- When a circuit breaker opens, two arms on its main shaft swing back and are stopped by polyurethane blocks. An arm is only 3 mm thick and would cut into its block. This part spreads the blow.
- Across, from the inner face of the housing's side plate: the block spans 0 to 16 mm, the arm 4.5 to 7.5. The shaft can float 0.5 either way.
- The block's face is 28 mm long. The arm has a straight steel edge parallel to it, which backs the part over 20.5 mm.
- Blow: 4.7 J an arm, which squeezes the block by 2.5 mm. Taken as a linear spring, that peaks at 2 x 4.7 / 0.0025 = 3.8 kN.
- 10,000 operations, and the block must not be cut.
- 50,000 a year.

What counts here is area, and an edge that doesn't harm the block.

The pad is 14 x 22 mm. Across, it covers 1 to 15 of the block's 16, so with the shaft's 0.5 of float it neither rubs on the side plate nor hangs over the block. Of its 22 mm, 20.5 are backed by the arm. The peak of 3.8 kN then spreads to about 12 MPa. On the arm's bare edge, 3 x 20.5, it would be 62.

The pad overhangs the arm by 7.5 mm on one side. At 12 MPa that bends a 4 mm plate to about 130 MPa. A 3 mm plate would see 230, which is all that S235 has.

The corners are rounded by 2, and tumbling takes the sharpness off the edges, so they don't cut the polyurethane. The pad is blanked from mild steel, which welds readily to the arm, and is zinc plated together with the shaft.

The part in FreeCAD (millimetres):

```python
"""Buffer pad.

x runs across from the pad's middle, which lies 8 mm from the side plate's inner face.
The face at z = 0 meets the block, the one at z = 4 the arm.
"""

import FreeCAD as App
import Part
from FreeCAD import Vector

BUFFER_PAD_SIZE = (14, 22, 4)


def make_buffer_pad():
    wide, long, thick = BUFFER_PAD_SIZE
    pad = Part.makeBox(wide, long, thick, Vector(-wide / 2, -long / 2, 0))
    corners = [e for e in pad.Edges if e.BoundBox.ZLength > thick / 2]
    return pad.makeFillet(2, corners)


result = make_buffer_pad()
Part.show(result)
```
